- Carries an aluminium wheel, 1.0 thick with a 3.3 bore, and passes its torque to the next gear of a small servo.
- Runs freely on a fixed, hardened 2.0 mm pin at up to 7,500 rpm, in grease.
- Drives a hardened 47-tooth wheel, module 0.3, 20 degrees, shift -0.4, 1.5 wide, at 9.0 mm centres.
- Torque at stall: 0.05 N m.
- Heights from the aluminium wheel's underside: the driven teeth lie at 1.35 to 2.85, and the next gear on the pin starts at 3.25.
- A large wheel's tips pass 2.52 mm from the pin's axis just above.
- We make 1,500 a year. We cannot grind bores under 3 mm.

The centres fix the count: 9.0 x 2 / 0.3 = 60, less 47, is 13 teeth. A shift of +0.4 keeps so few teeth from being undercut, and brings the tips to 4.74 across, 0.15 clear of the large wheel.

The tooth force, before friction losses, is 50 / 1.95 = 26 N on a small pinion that meets each tooth 3.6 times as often as its wheel does. That calls for 16MnCr5, hobbed and then case-hardened. The teeth are 2.2 long, so they overlap the driven face at both ends.

The wheel presses on a knurled hub, 3.32 across. That is just below the tooth roots at 3.39, so the hob can run out over it and the tooth ends make a shoulder.

The bore is 2.03, straight on the pin. A separate bush would leave too thin a rim. As it can't be ground, it is reamed before hardening, and the first lot must be tried on a pin.

The model, in CadQuery:

```python
"""Gear 1 pinion, drawn upside down: the teeth lie below z = 0, and the aluminium wheel's underside is at z = 1."""

from math import acos, cos, pi, radians, sin, tan
import cadquery as cq

PINION_1 = (0.3, 13, 0.4, 0.015)
PRESSURE_ANGLE = 20
PIN_D = 2
RUNNING_PLAY = 0.03
GEAR_BORE = PIN_D + RUNNING_PLAY
PRESS = 0.02  # over the wheel's bore; the hub is knurled, and drawn plain
WHEEL_1_FACE, PINION_1_FACE, HUB_1_D = 1, 2.2, 3.3
SMALL_BREAK = 0.1


def tip_d(gear):
    module, teeth, shift, _ = gear
    return module * (teeth + 2 + 2 * shift)


def gear_outline(gear):
    """Involute spur teeth, the first one on +X."""
    module, teeth, shift, thinning = gear
    alpha, pitch_r, tip_r = radians(PRESSURE_ANGLE), module * teeth / 2, tip_d(gear) / 2
    base_r, root_r = pitch_r * cos(alpha), tip_r - 2.25 * module
    thick = module * (pi / 2 + 2 * shift * tan(alpha)) - thinning

    def flank(r, tooth, side):
        roll = acos(min(base_r / r, 1))
        angle = 2 * pi * tooth / teeth + side * (thick / (2 * pitch_r) + tan(alpha) - alpha - tan(roll) + roll)
        return r * cos(angle), r * sin(angle)

    start_r = max(base_r, root_r)
    radii = (start_r, (3 * start_r + 2 * tip_r) / 5, tip_r)
    outline = cq.Workplane("XY").moveTo(*flank(root_r, 0, -1))
    for k in range(teeth):
        rise, fall = [flank(r, k, -1) for r in radii], [flank(r, k, 1) for r in reversed(radii)]
        if root_r < base_r:
            outline = outline.lineTo(*rise[0])
        outline = outline.threePointArc(*rise[1:]).lineTo(*fall[0]).threePointArc(*fall[1:])
        if root_r < base_r:
            outline = outline.lineTo(*flank(root_r, k, 1))
        if k < teeth - 1:
            outline = outline.lineTo(*flank(root_r, k + 1, -1))
    return outline.close()


gear = PINION_1
face = PINION_1_FACE
hub_d = HUB_1_D
hub_length = WHEEL_1_FACE
bore = GEAR_BORE

hub = (
    cq.Workplane("XY")
    .circle((hub_d + PRESS) / 2)
    .extrude(hub_length)
    .faces(">Z")
    .edges()
    .chamfer(SMALL_BREAK)
)

result = (
    gear_outline(gear)
    .extrude(-face)
    .union(hub)
    .faces(">Z")
    .workplane(origin=(0, 0, hub_length))
    .cskHole(bore, bore + 2 * SMALL_BREAK, 90)
)
```
